Inside the tank of a parts washer, a removable work shelf lies on ledges on the front, rear and left walls. One ledge design serves all three places. It also has to keep the shelf from sliding, yet let it lift straight out.

- Datum: the wall's inner face, 157 mm above the tank's underside, where the shelf's flat underside lies.
- Wall: 0.91 mm steel, leaning outward by 1.5° toward the top.
- Shelf: 1.21 mm thick, with its upturned edge 2.2 mm from the wall. It has one slot for each ledge, 26 mm along the wall and 7 mm across, centred 19 mm from the wall. On the long walls it covers about 240 mm of the ledge.
- Load: 200 N, possibly all on one ledge.
- With the shelf out, a part 400 mm wide must pass between the front and rear ledges. Those walls are 476 mm apart here.
- Gritty parts, and degreaser: the full 50 litres stand about 152 mm above the tank's underside, 5 mm below the shelf's.
- 24,000 a year.

The ledge carries up to 200 N and must locate the shelf without a loose fastener. I blank it from 1.21 mm DC01 and bend it in a press tool, which suits 24,000 a year.

The ledge is 360 mm long and 16 mm wide. If all 200 N sits on its free edge, the moment is 3,200 N mm. Over the 240 mm under the shelf, with a modulus of 59 mm³, that gives about 55 MPa.

The wall flange hangs 20 mm down from the ledge, because the shelf's edge leaves only 2.2 mm free at the wall above it. It follows the wall's 1.5° slope, so it lies flat for spot welding. Its lower 15 mm stands in the degreaser, so the ledge is painted with the tank, after welding.

At mid-length a tab 20 mm wide stands 7 mm above the ledge. In its 26 x 7 mm slot it has 3 mm of play each way along the wall, which absorbs welding errors. Across the slot the shelf can slide only 1.7 mm away from the wall before it meets the inside radius of the tab's bend, but the ledge lies against the wall, so welding adds little error that way. The shelf still lifts straight off. The tab reaches 19.6 mm from the wall, so 437 mm stays open between front and rear for the 400 mm part.

Square corners on the tab and the ledge's free edge can cut a hand that reaches into the tank, so I round them to 3 mm in the blank and deburr all its edges before bending. The tab keeps its full width for 4 mm above the ledge, so the 1.21 mm shelf has the same play.

The model, in OpenSCAD:

```openscad
// Shelf rail, drawn upside down: the shelf lies on the face z = 0, and +z points down the wall.
// The wall's inner face at that height is y = 0, and the ledge runs from it toward -y.

$fn = 96;

MID = 1.21;
DRAFT = 1.5;
SLOPE = tan(DRAFT);
RAIL_L = 360;
RAIL_H = 20;
RAIL_LEDGE = 16;
TAB_W = 20;
TAB_H = 7;
TAB_AT = 19;
CORNER = 3;  // radius in the blank, where a hand can meet the sheet
RAIL = [[-RAIL_LEDGE, 0], [0, 0], [-SLOPE * RAIL_H, RAIL_H]];
RAIL_TAB = [[MID / 2 - TAB_AT, -TAB_H], [MID / 2 - TAB_AT, 0], RAIL[1], RAIL[2]];

function unit(v) = v / norm(v);

// Both faces of a sheet section, as corners [u, v, radius].
function faces_of(points, t, radii) =
    let (
        last = len(points) - 1,
        ways = [for (i = [0 : last - 1]) unit(points[i + 1] - points[i])],
        bends = [0, each radii, 0],
        pairs = [
            for (i = [0 : last])
                let (
                    p = points[i],
                    r = bends[i],
                    a = ways[max(i - 1, 0)],
                    b = ways[min(i, last - 1)],
                    across = [-(a + b)[1], (a + b)[0]] * t / (1 + a * b),
                    turn = r > 0 ? cross(a, b) : 0
                )
                [
                    [p[0], p[1], r + (turn > 0 ? t : 0)],
                    [p[0] + across[0], p[1] + across[1], r + (turn < 0 ? t : 0)]
                ]
        ]
    )
    [[for (c = pairs) c[0]], [for (c = pairs) c[1]]];

// Points of the arc that rounds corner p, coming from a and going on to b.
function fillet(a, p, b, r) =
    r == 0 ? [p] :
    let (
        u = unit(a - p),
        w = unit(b - p),
        half = acos(u * w) / 2,
        centre = p + unit(u + w) * r / sin(half),
        start = p + u * r / tan(half) - centre,
        from = atan2(start[1], start[0]),
        sweep = (180 - 2 * half) * sign(cross(w, u)),
        steps = ceil($fn * abs(sweep) / 360)
    )
    [
        for (i = [0 : steps])
            let (angle = from + sweep * i / steps)
            centre + r * [cos(angle), sin(angle)]
    ];

module outline(corners) {
    n = len(corners);
    xy = [for (c = corners) [c[0], c[1]]];
    polygon([
        for (i = [0 : n - 1])
            each fillet(xy[(i + n - 1) % n], xy[i], xy[(i + 1) % n], corners[i][2])
    ]);
}

module profile(points, t, radii) {
    faces = faces_of(points, t, radii);
    near = faces[0];
    far = faces[1];
    outline([each near, for (i = [len(far) - 1 : -1 : 0]) far[i]]);
}

// A bent section along x, its u on y and its v on z.
module strip(points, t, radii, length) {
    rotate([90, 0, 90])
        linear_extrude(height = length, center = true)
            profile(points, t, radii);
}

// What rounding takes off both corners of an edge along x; the edge's middle is the origin, the sheet toward +y.
module corner_cuts(length) {
    for (side = [0, 1])
        mirror([side, 0, 0])
            translate([-length / 2, 0, 0])
                linear_extrude(height = 2 * MID, center = true)
                    difference() {
                        translate([-1, -1]) square(CORNER + 1);
                        translate([CORNER, CORNER]) circle(CORNER);
                    }
}

union() {
    difference() {
        strip(RAIL, MID, [MID], RAIL_L);
        translate([0, -RAIL_LEDGE, MID / 2]) corner_cuts(RAIL_L);
    }
    difference() {
        strip(RAIL_TAB, MID, [MID, MID], TAB_W);
        translate([0, -TAB_AT, -TAB_H]) rotate([90, 0, 0]) corner_cuts(TAB_W);
    }
}
```
